Inside a robot's base a belt pulley turns at up to 4,400 rpm right above the cable harness, and the two must be kept apart. The pulley is 73 mm across, and its lower face is 1.8 mm above the plane where this part begins. Three M3 spacers end in that plane, on a 42 mm radius from the pulley's axis, at ±24° from the belt's direction and at 180°. The cables come in low from both sides, cross about 6 mm under the belt's two runs at 33 to 45 mm from the axis toward the motor, and rise through a 27 mm tube on the axis, whose free end turns in a nylon bush of 30 mm outside diameter that this part has to hold. It also has to hold an M4 stud for the harness tie, 18.5 mm from the axis away from the motor and 16 mm to one side. Dry and enclosed; 1,000 a year.

The pulley and its belt set the outline. A disc of about 37 mm radius covers the pulley's 36.5 mm, and three rounded corners take in the spacers. Drawn close round the two spacers toward the motor, the plate would leave the belt's long runs open: where the cables cross under them, it would end 7 to 10 mm short of the belt's outer edge, and beyond 43 mm from the axis there would be no plate at all. So these two corners stand further out, centred 45 mm from the axis toward the motor and 30 mm to each side, with a radius of 5 mm. The plate then reaches 3 to 4 mm past the belt's outer edge at every crossing, and both spacers stay well inside its own edge. It ends 50 mm from the axis; beyond that the runs stay open, but no cable crosses under them there.

A flat laser-cut blank in S235 is enough, 2 mm thick, which gives the pressed-in stud a firm hold. Zinc plating protects it.

The centre opening is 30.06 mm, which leaves 0.03 mm a side for the adhesive that holds the bush. The laser holds a diameter only to about 0.1 mm, so it cuts this opening small, and the opening is milled to size when the stud's hole is drilled. The three fixing holes are 3.4 mm. The stud's hole is drilled to 4 mm after cutting, since a press fit needs a truer bore than the laser leaves. It lies 7 mm clear of the centre opening, so the pull of the tie doesn't work on a thin bridge.

The model, in build123d:

```python
"""Base guard, "J1" in the tables below. z = 0 is the face on the spacers, with the pulley's axis at the origin;
x points toward the motor, and z points down, away from the pulley, as the stud does."""

import math
from collections import namedtuple
from build123d import *

OFFSET = 15  # J3 to the line of J4
LEAD = 0.5  # lead-in chamfer
BREAK = 0.4  # chamfer on the cut edges that a hand meets
FLOAT = 0.5  # end room of a sliding bearing ring
PITCH = {2: 0.4, 3: 0.5, 4: 0.7, 5: 0.8, 8: 1.25, 10: 1}
CLEAR = {2: 2.4, 3: 3.4, 4: 4.5, 5: 5.5}
SUNK_HEAD = (6.72, 2)  # ISO 10642 M3: diameter, key
DRILL_POINT = 140
Hollow = namedtuple("Hollow", "socket body bore d od width tube collar collar_pcd shoulder end spacer")
HOLLOWS = {"J1": Hollow(43, 38, 29, 35, 47, 7, 27, 48, 40, 90 - FLOAT, 127, 25),
           "J4": Hollow(24, 19, 14, 17, 26, 5, 12, 36, 27, 121 - FLOAT, 144.5, 22)}
GLUE_GAP = 0.03
GUARD_T = 2
GUARD_BUSH = (1.5, 4, 1)
BASE_TIE, TIE_STUD = -18.5, (4, 10)  # x of the harness tie under the J1 guard, and its clinch stud
DUCT_Z = -9.5
DUCT = (12, 13.5, 30)
TIE_LEG = 16


def outline(circles, inset=0.0, least=1.0):
    """The closed line that runs anticlockwise round circles (x, y, r); r < 0 is hollow, r = 0 a sharp corner."""
    if len(circles) == 1:
        return Pos(*circles[0][:2]) * Wire.make_circle(circles[0][2] - inset)
    normals = []
    for (x, y, r), (u, v, s) in zip(circles, circles[1:] + circles[:1]):
        a = math.atan2(v - y, u - x) - math.acos(max(-1, min(1, round((r - s) / math.hypot(u - x, v - y), 12))))
        normals.append(Vector(math.cos(a), math.sin(a)))
    arcs = []
    for k, (x, y, r) in enumerate(circles):
        a, b, radius = normals[k - 1], normals[k], r - inset
        kept = radius if radius * r > 0 and abs(radius) >= least else math.copysign(least, r) if r else 0
        centre = Vector(x, y) + ((a + b) * ((radius - kept) / (1 + a.dot(b))) if kept != radius else Vector())
        turn = (math.atan2(b.Y, b.X) - math.atan2(a.Y, a.X)) % math.tau - (math.tau if r < 0 else 0)
        arcs.append([centre + n * kept for n in (a, a.rotate(Axis.Z, math.degrees(turn / 2)), b)])
    edges = []
    for (a, middle, b), (c, _, _) in zip(arcs, arcs[1:] + arcs[:1]):
        edges += [Edge.make_three_point_arc(a, middle, b)] if a != b else []
        edges += [Edge.make_line(b, c)] if b != c else []
    return Wire(edges)


def twin(half):
    """An outline that is symmetric about its x axis, from the half below it."""
    return half + [(x, -y, r) for x, y, r in half[::-1] if y]


def slab(circles, levels, plane=Plane.XY):
    """The solid through an outline at several (height, inset); a level may bring an outline of its own."""
    return Solid.make_loft([plane.offset(h) * outline((*own, circles)[0], inset) for h, inset, *own in levels], ruled=True)


def rod(d, z0, z1, at=Location()):
    return at * Solid.make_cylinder(d / 2, abs(z1 - z0), Plane.XY.offset(min(z0, z1)))


def lathe(profile, at=Location()):
    return at * Solid.revolve(Face(Wire.make_polygon([(r, 0, z) for r, z in profile])), 360, Axis.Z)


def pairs(points):
    return [(x, side * y) for x, y in points for side in (-1, 1)]


def polar(circle, angle, inset):
    return circle[0] + (circle[2] - inset) * math.cos(math.radians(angle)), circle[1] + (circle[2] - inset) * math.sin(math.radians(angle))


def tan(angle):
    return math.tan(math.radians(angle))


Facing = namedtuple("Facing", "name at spigot")
Bore = namedtuple("Bore", "name at d depth cored fit", defaults=(0, False))
LeadIn = namedtuple("LeadIn", "name at d")
EdgeBreak = namedtuple("EdgeBreak", "name at circles")  # round the outline of a face
RimBreak = namedtuple("RimBreak", "name places d angle", defaults=(90,))  # round the mouths of holes or spot faces
Pocket = namedtuple("Pocket", "name at circles depth band tool")
Groove = namedtuple("Groove", "name at r width depth start end corner", defaults=(0,))
Drilled = namedtuple("Drilled", "name places d depth")
Sunk = namedtuple("Sunk", "name places d depth")
Countersunk = namedtuple("Countersunk", "name places d depth")
Reamed = namedtuple("Reamed", "name places d depth")
Tapped = namedtuple("Tapped", "name places d depth")
CLEARWAY = 260  # a tool's way in


def drill_for(cut):
    """Diameter and full depth of the drill that goes ahead of a tap or a reamer."""
    if isinstance(cut, Tapped):
        return round(cut.d - PITCH[cut.d], 2), cut.depth + 1.6 * PITCH[cut.d]
    return (round(cut.d - 0.2, 1), cut.depth + 0.6) if isinstance(cut, Reamed) else (cut.d, cut.depth)


def swept(cut):
    """The room that the tools of one feature sweep."""
    if isinstance(cut, Facing):
        return [lathe([(cut.spigot / 2, 0), (CLEARWAY, 0), (CLEARWAY, 30), (cut.spigot / 2, 30)], cut.at)]
    if isinstance(cut, Bore):
        return [rod(cut.d, -cut.depth, CLEARWAY, cut.at)]
    if isinstance(cut, LeadIn):
        return [lathe([(0, -LEAD - 0.5), (cut.d / 2 - 0.5, -LEAD - 0.5), (cut.d / 2 + LEAD + 1, 1), (0, 1)], cut.at)]
    if isinstance(cut, EdgeBreak):
        band = slab(cut.circles, [(-BREAK - 1, -2), (1, -2)])
        return [cut.at * (band - slab(cut.circles, [(-BREAK - 1.5, -1.5), (1.5, BREAK + 1.5)]))]
    if isinstance(cut, RimBreak):
        rim, flare = cut.d / 2 + BREAK, tan(cut.angle / 2)
        return [lathe([(0, -1), (rim - flare, -1), (rim + flare, 1), (0, 1)], at) for at in cut.places]
    if isinstance(cut, Pocket):
        return [cut.at * slab(cut.circles, [(-cut.depth, 0), (CLEARWAY, 0)])]
    if isinstance(cut, Groove):
        half, ends = cut.width / 2, (0, cut.end - cut.start)
        floor = [(way * (half - cut.corner), cut.corner - cut.depth, cut.corner) for way in (-1, 1)]
        section = Plane.XZ * Face(outline([*floor, (half, 3, 0), (-half, 3, 0)]))
        arc = Solid.revolve(Pos(cut.r, 0, 0) * section, ends[1], Axis.Z)
        if ends[1] < 360:
            cutter = Solid.revolve(Plane.XZ * Face(outline([(0, -cut.depth, 0), floor[1], (half, 3, 0), (0, 3, 0)])), 360, Axis.Z)
            arc = arc.fuse(*[Rot(0, 0, turn) * Pos(cut.r, 0, 0) * cutter for turn in ends])
        return [cut.at * Rot(0, 0, cut.start) * arc]
    if isinstance(cut, Sunk):
        return [rod(cut.d, -cut.depth, 8, at) for at in cut.places]
    if isinstance(cut, Countersunk):
        r, head = cut.d / 2, SUNK_HEAD[0] / 2
        return [lathe([(0, 0), (head, 0), (r, r - head), (r, -cut.depth), (0, -cut.depth)], at) for at in cut.places]
    d, depth = drill_for(cut)
    step = [(cut.d / 2, -cut.depth), (d / 2, -cut.depth)] if d < cut.d else []
    hole = lathe([(0, 3), (cut.d / 2, 3), *step, (d / 2, -depth), (0, -depth - d / 2 / tan(DRILL_POINT / 2))])
    return [at * hole for at in cut.places]


GUARD_EARTH = (29, -16)  # on the elbow's guard


def holes_of(points, d):
    return [[(x, y, d / 2)] for x, y in points]


SPACERS = {"J1": [polar((0, 0, 42), angle, 0) for angle in (-24, 24, 180)], "J4": pairs([(4, 21.5)])}
TUBE_AT = {"J1": (0, 0), "J4": (OFFSET, 0)}
GUARD_PLAN = {"J1": twin([(*SPACERS["J1"][2][:1], 0, 5), (0, -1, 37), (45, -30, 5)]),  # covers the belt where the harness crosses under it
              "J4": twin([(DUCT_Z, 0, -DUCT[1] / 2 - 0.1), (DUCT_Z - 3.5, -8.5, 2), (*SPACERS["J4"][0], 4.5), (*GUARD_EARTH, 6)])}
GUARD_OPENINGS = {joint: holes_of(SPACERS[joint], CLEAR[3]) + holes_of([TUBE_AT[joint]], h.tube + 2 * (GUARD_BUSH[0] + GLUE_GAP))
                  for joint, h in HOLLOWS.items()}
GUARD_CUTS = {"J1": [Drilled("tie stud", [Pos(BASE_TIE, -TIE_LEG, GUARD_T)], TIE_STUD[0], GUARD_T + 0.5)],
              "J4": [Tapped("earth screw", [Pos(*GUARD_EARTH, GUARD_T)], 4, GUARD_T + 2.5)]}
plan = GUARD_PLAN["J1"]
openings = GUARD_OPENINGS["J1"]
thickness = GUARD_T
cuts = GUARD_CUTS["J1"]

with BuildPart() as piece:
    with BuildSketch():
        add(Face(outline(plan)))
        add([Face(outline(circles)) for circles in openings], mode=Mode.SUBTRACT)
    extrude(amount=thickness, dir=(0, 0, 1))
    for cut in cuts:
        add(swept(cut), mode=Mode.SUBTRACT)

result = piece.part
```
